- Lid over two air channels in a cylinder cover. It must fit one way only, since its openings aren't symmetrical.
- Datum: x from the cover's middle, y from the body's base.
- Openings for air, 4 mm: (±32.5, 37.5), (16, 27), (-16, 17).
- Recess in the cover: radius 15.2 mm about (±20, 22), 6.2 mm about (±32.5, 37.5). Its depth follows this part.
- Below the recess edge the cover is open from x 1 to 21 and solid from x -7 to 1.
- Cover threads: M2 at (0, 33.5) and (-3, 10.5). M6 screws pass at (±14, 38.8).
- Load: 0.6 MPa on a strip 4.8 mm wide, across a 25 mm bore; a rubber seal pushes on the same side, and a gasket lies flat on the other.
- Quantity: 10,000 a year. Dry air, some oil.

The air pushes the lid off its channels with 4.8 x 25 x 0.6 = 72 N where it spans a bore. Taking only a 7.8 mm strip of 1.9 mm sheet, simply supported, the bending stress is (72 x 25 / 8) / (7.8 x 1.9² / 6) = 48 MPa. Aluminium 5052-H32 carries that easily. The thickness also takes the countersinks, so that the M2 heads lie flush.

A flat part with holes is a stamping: pierced, then blanked, countersunk afterwards and chromated.

The outline follows the recess with 0.2 mm of play, and is notched for the two M6 screws. A 4 mm tab at x 4.5 reaches into the open part of the cover. If someone turns the plate over, the tab lands on the solid part and the plate won't lie down. The lower screw, 3 mm off the middle, guards against the same mistake.

CAD program (CadQuery, mm):

```python
"""Plate."""

import math
import cadquery as cq

BORE_X = 20
BORE_Z = 22
GALLERY_D, GALLERY_X, GALLERY_Z = 4, 32.5, 37.5  # air to the far cover
COVER_SCREWS = [(side * x, z) for x, z in ((14, 38.8), (32, 7.2)) for side in (-1, 1)]
GASKET_R = 15
GASKET_ARM_R = 6
GASKET_FILLET = 3
SCREW_NOTCH_D = 6.6
PLATE_T = 1.9
PLATE_HOLE_D = 2.2
PLATE_CSK_D = 3.8
PLATE_SCREWS = [(0, BORE_Z + 11.5), (-3, BORE_Z - 11.5)]  # the lower one stands aside, so that the plate fits one way only
KEY_X, KEY_W, KEY_L = 4.5, 4, 2.5  # its tab lies in a pocket of the cover; turned over, it lands on a rib
CROSS_X = 16
CROSS_RISE = 5


def both(x, y):
    """A place and its mirror image across x = 0."""
    return [(-x, y), (x, y)]


BORES = both(BORE_X, BORE_Z)
GALLERIES = both(GALLERY_X, GALLERY_Z)


def is_root(edge):
    """Whether an upright edge is where an arm leaves the round of its bore."""
    c = edge.Center()
    on_round = abs(math.hypot(abs(c.x) - BORE_X, c.y - BORE_Z) - GASKET_R) < 1e-3
    return on_round and abs(c.x) > BORE_X + 0.1 and c.y > BORE_Z + 0.1


def gasket_outline():
    """Both bores with an arm to each gallery, as thick as the plate."""
    outline = (
        cq.Workplane("XY")
        .center(0, BORE_Z)
        .slot2D(2 * BORE_X + 2 * GASKET_R, 2 * GASKET_R)
        .extrude(PLATE_T)
    )
    for (bx, by), (gx, gy) in zip(BORES, GALLERIES):
        arm = (
            cq.Workplane("XY")
            .center((bx + gx) / 2, (by + gy) / 2)
            .slot2D(
                math.hypot(gx - bx, gy - by) + 2 * GASKET_ARM_R,
                2 * GASKET_ARM_R,
                math.degrees(math.atan2(gy - by, gx - bx)),
            )
            .extrude(PLATE_T)
        )
        outline = outline.union(arm)
    return outline.edges("|Z").filter(is_root).fillet(GASKET_FILLET)


def plate_outline():
    """The recess's outline, notched for the upper cover screws, with the tab that keys it."""
    notches = cq.Workplane("XY").pushPoints(COVER_SCREWS[:2]).circle(SCREW_NOTCH_D / 2).extrude(PLATE_T)
    tab = cq.Workplane("XY").center(KEY_X, BORE_Z - GASKET_R).rect(KEY_W, 2 * KEY_L).extrude(PLATE_T)
    return (
        gasket_outline()
        .cut(notches)
        .edges("|Z")
        .filter(lambda e: abs(e.Center().x) < BORE_X - 0.1 and abs(e.Center().y - BORE_Z - GASKET_R) < 1e-3)
        .fillet(1)
        .union(tab)
        .edges("|Z")
        .filter(lambda e: abs(e.Center().x - KEY_X) < KEY_W and e.Center().y < BORE_Z)
        .fillet(1)
    )


PLATE_AIR_HOLES = GALLERIES + [(CROSS_X, BORE_Z + CROSS_RISE), (-CROSS_X, BORE_Z - CROSS_RISE)]

plate = (
    plate_outline()
    .faces(">Z")
    .workplane(origin=(0, 0, 0))
    .pushPoints(PLATE_AIR_HOLES)
    .hole(GALLERY_D)
)
# the screws enter from below; the YX plane looks down and has its x along y
plate = (
    plate.copyWorkplane(cq.Workplane("YX"))
    .pushPoints([(y, x) for x, y in PLATE_SCREWS])
    .cskHole(PLATE_HOLE_D, PLATE_CSK_D, 90)
)

result = plate
```
